Carries torque from gears inside a gas-filled robot body, through its wall, to a removable wheel drive outside in sewage.

Distances in mm from the body's centre plane:
- 1 to 6: ball bearing, bore 8.
- 16 to 28: washer and gears, bore 12, with a 4 x 4 x 10 key centred at 22.3. They must not shift.
- 30 to 35: ball bearing, bore 12, fitted from the outer end.
- 36 to 42.5: two rubber lip seals for a 12 mm shaft, also pushed on from the outer end.
- 46 to 58: loose collar with a 10 mm hexagon bore and a 30 degree cone in its inner mouth; the wheel drive is pulled against it.
- From 58: the drive's 10 mm hexagon socket, free to 67. An M5 stud pulls it home.

Load: 6.8 N m both ways, 58 rpm, with about 500 N sideways at the gears. 480 a year.

Everything outside the wall goes on from the outer end, so the diameters fall that way. A 14.5 mm shoulder from 28 to 30 stops the gears on one side and the bearing on the other. Beyond the bearing seat the shaft drops to 11.9 mm: the bearing slides over the seals' land without scratching it.

At 46 a 30 degree cone runs down to a 9.9 mm neck. It opens the seal lips gently on the way in, then seats the collar. From there a hexagon, 9.94 mm across flats, reaches to 66, with an M5 thread in its end.

In torsion the neck sees 16 × 6,800 / (π × 9.9³) = 36 MPa, and the drilled hexagon about 40 MPa.

Inside, a clip groove at 14.7 holds washer and gears. The key seat is 14 mm long, so its round ends lie beyond the square key.

Stainless 420 stands sewage if it is rinsed after use, and hardens where bearing and seals run. The axle is turned, then milled for key and hexagon. After hardening, the bearing seats and the seals' land are ground, the land without feed: a spiral left by turning can pump sewage past the lips.

The part in build123d (millimetres):

```python
"""Axle."""

import functools
import math
from build123d import *

PITCH = {1.6: 0.35, 2: 0.4, 2.5: 0.45, 3: 0.5, 4: 0.7, 5: 0.8, 6: 1, 8: 1.25}
BEARINGS = {"688": (8, 16, 5), "6801": (12, 21, 5), "6802": (15, 24, 5), "6804": (20, 32, 7), "6900": (10, 22, 6), "MR85": (5, 8, 2.5), "MR106": (6, 10, 2.5)}
EDGE = 0.4  # lead-in of seats and edge break of turned pieces
SLIDE = 0.01
TIGHT = 0.02
GROOVE_W = 2
LEAD_ANGLE = 30
LEAD_SLANT = math.tan(math.radians(LEAD_ANGLE))
LAND_RELIEF = 0.1
BODY_HALF = 35
PILLAR_HALF = 6
SPUR_AT = 23
SPUR_W = 5
GEAR_BORE = 12
GEAR_HUB_AT = 17
AXLE_START, AXLE_D, AXLE_HEX, AXLE_END = 1, 12, 10, 66
AXLE_KEY, AXLE_KEY_AT, AXLE_CLIP = (4, 10), 22.3, (10, 20, 1.2)
AXLE_SHIM = (GEAR_BORE, 18, 1)  # the washer: it keeps the clip out of a hollow in the innermost gear, so that the clip slides in past the teeth
AXLE_SHIM_AT = GEAR_HUB_AT - AXLE_SHIM[2]
AXLE_LAND, AXLE_NECK = AXLE_D - LAND_RELIEF, (9.9, 0.6)
AXLE_CONE = (AXLE_LAND - AXLE_NECK[0]) / 2 / LEAD_SLANT  # leads the seals' lips onto their land, and then seats the collar
COLLAR_AT = 46
Z = Vector(0, 0, 1)
ON_FLOOR = (Align.CENTER, Align.CENTER, Align.MIN)


def outline(points, plane=Plane.XY):
    """A closed sketch; a third number rounds that corner, or chamfers it if it is negative."""
    if sum(a[0] * b[1] - b[0] * a[1] for a, b in zip(points, points[1:] + points[:1])) < 0:
        points = points[::-1]
    with BuildSketch(plane) as sketch:
        Polygon(*[p[:2] for p in points], align=None)
        for u, v, size in (p for p in points if len(p) > 2 and p[2]):
            corner = sketch.vertices().sort_by_distance((u, v, 0))[0]
            fillet(corner, size) if size > 0 else chamfer(corner, -size)
    return sketch.sketch


def window(u0, u1, v0, v1, r=0, plane=Plane.XY):
    return outline([(u0, v0, r), (u1, v0, r), (u1, v1, r), (u0, v1, r)], plane)


def half_section(outside, inside=(), start=0, edge=EDGE, root=0):
    """For a turned piece: steps (diameter, where it ends) outside and inside, all from start, with its edges broken; root rounds its inside corners."""
    def run(steps):
        ends = [start] + [z for _, z in steps]
        return [(d / 2, z - start) for (d, _), a, b in zip(steps, ends, ends[1:]) for z in (a, b)]
    points = run(outside) + run(inside or [(0, outside[-1][1])])[::-1]
    corners = []
    for a, b, c in zip(points[-1:] + points, points, points[1:] + points[:1]):
        convex = (b[0] - a[0]) * (c[1] - b[1]) > (b[1] - a[1]) * (c[0] - b[0])
        shorter = min(math.dist(a, b), math.dist(b, c))
        corners.append((*b, -min(edge, round(0.35 * shorter, 1)) if convex and b[0] and shorter > 0.3 else root * (not convex)))
    return outline(corners, Plane.XZ)


def holes(points, way, d, depth):
    with Locations(*[Plane(p, z_dir=way) for p in points]):
        Cylinder(d / 2, depth, align=ON_FLOOR, mode=Mode.SUBTRACT)


def tapped(points, way, d, grip):
    """Blind threads for screws that go in by grip: 1.5 pitches of spare thread, and as much of drilled hole beyond."""
    spare = round(1.5 * PITCH[d] + 0.06, 1)
    holes(points, way, d, grip + spare)
    holes(points, way, d - PITCH[d], grip + 2 * spare)


def groove(root_d, z, width=GROOVE_W):
    """Round the outside of a turned piece."""
    revolve(window(root_d / 2, root_d / 2 + 3, z, z + width, plane=Plane.XZ), Axis.Z, mode=Mode.SUBTRACT)


def key_depths(width):
    """DIN 6885: depth in the shaft and in the hub."""
    return {4: (2.5, 1.8), 5: (3, 2.3)}[width]


def key_seat(d, key, z):
    with BuildSketch(Plane.YZ.offset(d / 2 - key_depths(key[0])[0])) as seat:
        with Locations((0, z)):
            SlotOverall(key[1], key[0], rotation=90)
    extrude(seat.sketch, d / 2, mode=Mode.SUBTRACT)


def hexagon(flats, z=0):
    with BuildSketch(Plane.XY.offset(z)) as sketch:
        RegularPolygon(flats / 2, 6, major_radius=False)
    return sketch.sketch


def axle_waist():
    """(radius, z) from the hexagon down into the neck and up the cone"""
    (d, long), foot, rise = AXLE_NECK, COLLAR_AT + AXLE_CONE - AXLE_START, 1.5
    return [(d / 2 + rise, foot + long + rise / LEAD_SLANT), (d / 2, foot + long), (d / 2, foot), (d / 2 + rise, foot - rise / LEAD_SLANT)]


@functools.cache
def make_axle():
    """Of tempered bar, hardened where bearing and seals run. Its z runs outward from its inner end, which lies 1 mm from the body's centre plane."""
    journal, flats_from = BEARINGS["688"][0], COLLAR_AT + AXLE_CONE + AXLE_NECK[1] / 2
    with BuildPart() as axle:
        revolve(half_section([(journal - SLIDE, PILLAR_HALF + 0.1), (journal + 2, PILLAR_HALF + 2), (GEAR_BORE - TIGHT, SPUR_AT + SPUR_W), (14.5, BODY_HALF - BEARINGS["6801"][2]),
                              (AXLE_D, BODY_HALF), (AXLE_LAND, AXLE_END)], start=AXLE_START), Axis.Z)
        revolve(outline(axle_waist(), Plane.XZ), Axis.Z, mode=Mode.SUBTRACT)
        groove(AXLE_CLIP[0], AXLE_SHIM_AT - AXLE_CLIP[2] - 0.1 - AXLE_START, AXLE_CLIP[2] + 0.05)  # for the clip DIN 6799 10
        key_seat(GEAR_BORE, (AXLE_KEY[0], sum(AXLE_KEY)), AXLE_KEY_AT - AXLE_START)  # its round ends lie beyond the key's square ones
        with BuildSketch(Plane.XY.offset(flats_from - AXLE_START)):
            Circle(AXLE_D)
            add(hexagon(AXLE_HEX - 0.06), mode=Mode.SUBTRACT)
        extrude(amount=AXLE_END - flats_from, mode=Mode.SUBTRACT)
        tapped([(0, 0, AXLE_END - AXLE_START)], -Z, 5, 9)
    return axle.part


result = make_axle()
```
